Design the cover that closes the underside of a small underwater vehicle, over its ballast. It gets scraped on decks and ramps.

All distances start at the aft face of the bow housing. The tail housing begins at +630, and both are 90 mm in radius. Under the tube runs a flat aluminium rail, 25 mm wide, with its face 86 mm below the axis. It has M4 threads at +12, +151, +233, +413, +496 and +618. Ballast weights beside it reach 86.3 mm from the axis and 34.5 mm to each side. The side covers end 42.5 mm from the centre plane. Their outer faces lie 71.5 mm below the axis at that edge, and from +441.5 on they drop steadily to 78.5 at the tail end.

The space inside floods freely. It must stand -5 to 45 °C, and nothing may stand out beyond the housings' circle. Numbers are small, 20 a year, so tooling has to be cheap.

The rail is the only thing to screw to, so the cover sits straight on it. Its crown is flattened at 89 mm from the axis. With 3 mm of wall, that puts an inside flat about 26 mm wide on the 25 mm rail, and a flat skid outside that stays within the 90 mm circle.

It is vacuum-formed in ASA over a raised tool. The section is a shallow channel, 84 mm wide and 18.5 deep, which leaves 0.5 mm to each side cover. Its walls lean 4 degrees so that it comes off the tool, and the corners are rounded at 8 mm. Inside, it clears the weights by 0.7 mm.

Only the aftmost hole is round. The other five are countersunk slots with 1.5 mm of travel each way, because the plastic moves 72e-6 × 606 × 25 = 1.1 mm against the rail between 20 °C and either limit.

The model, in FreeCAD:

```python
"""Belly fairing: z runs aft from its fore end, 1.5 mm behind the bow housing, and y points down. Stations run aft from the vehicle's nose tip; the bow housing's aft face is at 310."""

import math
import FreeCAD as App
import Part
from FreeCAD import Vector

HULL_R = 90
BOW_STATION, TAIL_STATION = 220, 1030  # fin shafts
CLEAR = {3: 3.4, 4: 4.5, 5: 5.5}
HEAD = 2.24  # ISO 10642 head over its thread
SINK = 0.2  # usual depth of countersunk heads under the face; in this part they lie flush
HOUSING_END = 90
TUBE_START, TUBE_END = BOW_STATION + HOUSING_END, TAIL_STATION - HOUSING_END
TUBE_LENGTH = TUBE_END - TUBE_START
RAIL_T = 4.76
RAIL_SEAT = 81.24
BELLY_SCREWS = (322, 461, 543, 723, 806, 928)
FAIRING_T, FAIRING_GAP = 3, 0.5
GROWTH, SLOT_WIDE = 1.5, 4.8  # the fairing is fixed at its aftmost screw and moves so far each way in slots at the others, enough for 34 degrees of warmth or cold
FAIRING_START, FAIRING_LENGTH = TUBE_START + GROWTH, TUBE_LENGTH - GROWTH - FAIRING_GAP
KEEL_HALF, KEEL_RIM, KEEL_DRAFT, KEEL_CORNER = 42, 70.5, 4, 8
SKID = RAIL_SEAT + RAIL_T + FAIRING_T  # flat along the belly


def countersunk(d, depth, z, sink=SINK):
    """A countersunk hole in the skid, to be cut away."""
    head = HEAD * d / 2 + sink
    place, inwards = Vector(0, SKID, z), Vector(0, -1, 0)
    hole = Part.makeCylinder(CLEAR[d] / 2, depth, place, inwards)
    return hole.fuse(Part.makeCone(head, 0, head, place, inwards))


def slot_wire(width, y, z):
    """A slot's outline along the hull, at height y."""
    r = width / 2
    a, b = Vector(r, y, z - GROWTH), Vector(r, y, z + GROWTH)
    c, d = Vector(-r, y, z + GROWTH), Vector(-r, y, z - GROWTH)
    return Part.Wire([
        Part.LineSegment(a, b).toShape(),
        Part.Arc(b, Vector(0, y, z + GROWTH + r), c).toShape(),
        Part.LineSegment(c, d).toShape(),
        Part.Arc(d, Vector(0, y, z - GROWTH - r), a).toShape(),
    ])


def slotted(body, z):
    """Cut a countersunk slot for M4, along the hull."""
    sink_depth = HEAD * 2 - SLOT_WIDE / 2
    mouth = Part.makeLoft([slot_wire(HEAD * 4, SKID, z), slot_wire(SLOT_WIDE, SKID - sink_depth, z)], True, True)
    slot = Part.Face(slot_wire(SLOT_WIDE, SKID, z)).extrude(Vector(0, -FAIRING_T - 2, 0))
    return body.cut(mouth).cut(slot)


def keel_outline(inset, crown):
    """The fairing's filled section, so far inside its outer face, with its crown cut flat."""
    half, hull, corner = KEEL_HALF - inset, HULL_R - inset, KEEL_CORNER - inset
    flat = crown - inset
    draft = math.radians(KEEL_DRAFT)
    out = Vector(math.cos(draft), math.sin(draft), 0)  # square to the drafted side
    up = Vector(-math.sin(draft), math.cos(draft), 0)  # along it

    # the corner's arc touches the side and the hull's circle
    rim = Vector(half, KEEL_RIM, 0)
    reach = rim.dot(out) - corner
    centre = out * reach + up * math.sqrt((hull - corner) ** 2 - reach ** 2)
    towards_hull = centre * (1 / centre.Length)
    middle = out + towards_hull
    side_end = centre + out * corner
    corner_mid = centre + middle * (corner / middle.Length)
    corner_end = towards_hull * hull

    flat_end = Vector(math.sqrt(hull ** 2 - flat ** 2), flat, 0)
    hull_mid = corner_end + flat_end
    hull_mid = hull_mid * (hull / hull_mid.Length)

    def port(p):
        return Vector(-p.x, p.y, p.z)

    return Part.Face(Part.Wire([
        Part.LineSegment(port(rim), rim).toShape(),
        Part.LineSegment(rim, side_end).toShape(),
        Part.Arc(side_end, corner_mid, corner_end).toShape(),
        Part.Arc(corner_end, hull_mid, flat_end).toShape(),
        Part.LineSegment(flat_end, port(flat_end)).toShape(),
        Part.Arc(port(flat_end), port(hull_mid), port(corner_end)).toShape(),
        Part.Arc(port(corner_end), port(corner_mid), port(side_end)).toShape(),
        Part.LineSegment(port(side_end), port(rim)).toShape(),
    ]))


along = Vector(0, 0, FAIRING_LENGTH)
fairing = keel_outline(0, SKID).extrude(along).cut(keel_outline(FAIRING_T, SKID).extrude(along))
for station in BELLY_SCREWS[:-1]:
    fairing = slotted(fairing, station - FAIRING_START)
fairing = fairing.cut(countersunk(4, 5, BELLY_SCREWS[-1] - FAIRING_START, 0))

result = fairing
Part.show(result)
```
